Where a robot's cable harness enters the elbow casting, it needs a short neck that holds it square to the wall. The casting offers a round milled face, Ø98, with a Ø46 hole, a Ø52 recess 4 mm deep about it, and four M5 threads on an 83 mm circle. The harness is 21 mm thick, and a slit rubber bush made for a Ø46 eye grips it between 10 and 30 mm out from the face. Outside, the harness hangs in a loop that bends whenever the elbow moves. The air carries dust and oil mist. Plan for 300 a year.

The bush sets the bore, 46 mm right through, which also matches the hole in the casting, so the cables meet no ledge while they are drawn in, only a gap of 1 mm behind the lip.

All its faces are round about one axis, so it is turned from 6061 bar, drilled and painted; at 300 a year a casting wouldn't repay its pattern. A 3 mm lip enters the recess and centres it; it is masked from the paint, because a coat of 0.05 mm would use up its 0.1 mm of play. The flange is Ø96 and 6 mm thick, inside the milled face, with four holes for M5 screws.

A collar 9 mm high stiffens the tube, whose wall is 4 mm, at its root, where the loop pulls. The collar is Ø70 at the flange and leaves the screw heads about 2 mm. The tube runs on to 55 mm, past the bush, and its mouth is chamfered.

CAD program (CadQuery, mm):

```python
"""Spigot."""

import cadquery as cq

CLEAR = {3: 3.4, 4: 4.5, 5: 5.5, 6: 6.6, 8: 9, 10: 11, 12: 13.5}

SPIGOT_BOLTS = (5, 83, 4)  # a screw circle: thread, diameter and count
SPIGOT_BORE = 46
SPIGOT_T = 6
SPIGOT_PROFILE = ([(SPIGOT_BORE + 5, -3), (SPIGOT_BORE + 5.9, -2.5), (SPIGOT_BORE + 5.9, 0), (96, 0), (96, SPIGOT_T - 1), (94, SPIGOT_T), (70, SPIGOT_T), (68, 13), (64, 15), (54, 15), (54, 54), (52, 55)],
                  [(SPIGOT_BORE, -3), (SPIGOT_BORE, 54), (SPIGOT_BORE + 2, 55)])


def turned(outside, inside):
    """A body of revolution about z, from (diameter, height) corners."""
    outline = [(d / 2, z) for d, z in (*outside, *inside[::-1])]
    return cq.Workplane("XZ").polyline(outline).close().revolve(360, (0, 0), (0, 1))


m, circle, count = SPIGOT_BOLTS
spigot_screws = (
    cq.Workplane("XY")
    .polarArray(circle / 2, 0, 360, count)
    .circle(CLEAR[m] / 2)
    .extrude(SPIGOT_T)
)

result = turned(*SPIGOT_PROFILE).cut(spigot_screws)
```
